Water that splashes into the connector notch of a servo must not get past the connector into the case. The connector body, 8 x 4 mm with 0.5 mm corners, hangs from a circuit board and passes through a window of 8.5 x 4.6 mm in an aluminium cover, whose flat face lies 1.0 mm from the board; measured from the connector's centre, that face extends 5.65 mm along the connector's length and 3.6 mm toward the case's outer wall, where the board ends at 3.3 mm. The seal has to stay soft from -40 to 80 °C and go in place before the cover closes blind, and 24,000 a year are used.

The gap is flat and its height varies with the tolerances of board and cover, so a soft face seal suits it better than a moulded lip round the connector. Closed-cell silicone sponge stays soft at -40 °C and pushes on the board only lightly.

At 1.5 mm free thickness it is squeezed by a third in the 1 mm gap. The hole is 8.2 x 4.2 mm, 0.1 mm clear of the connector all round, so the body slides through as the cover closes. A web of 1.5 mm makes the outside 11.2 x 7.2 mm, which uses the whole land up to the outer wall and leaves at least 1.3 mm of sponge on metal. On the outer side the board ends 0.3 mm short of the wall, so 1.0 mm of that width is squeezed between board and cover; the squeezed ring is still closed.

A plain frame can be die-cut from self-adhesive sheet. The adhesive is on the cover's side only: it holds the gasket during the blind closing, and the cover still comes off the board.

The model, in CadQuery:

```python
"""Socket gasket."""

import cadquery as cq

SOCKET_L = 8
SOCKET_W = 4
SOCKET_R = 0.5
GASKET_T, GASKET_WEB, GASKET_PLAY = 1.5, 1.5, 0.1  # squeezed by a third


def gasket_outline(web):
    """Length, width and corner radius of the gasket's hole, with so much added all round."""
    more = GASKET_PLAY + web
    return SOCKET_L + 2 * more, SOCKET_W + 2 * more, SOCKET_R + more


def rounded_block(length, width, radius):
    """A block as thick as the gasket, with its upright edges rounded."""
    return (
        cq.Workplane("XY")
        .rect(length, width)
        .extrude(GASKET_T)
        .edges("|Z")
        .fillet(radius)
    )


gasket = rounded_block(*gasket_outline(GASKET_WEB)).cut(
    rounded_block(*gasket_outline(0))
)

result = gasket
```
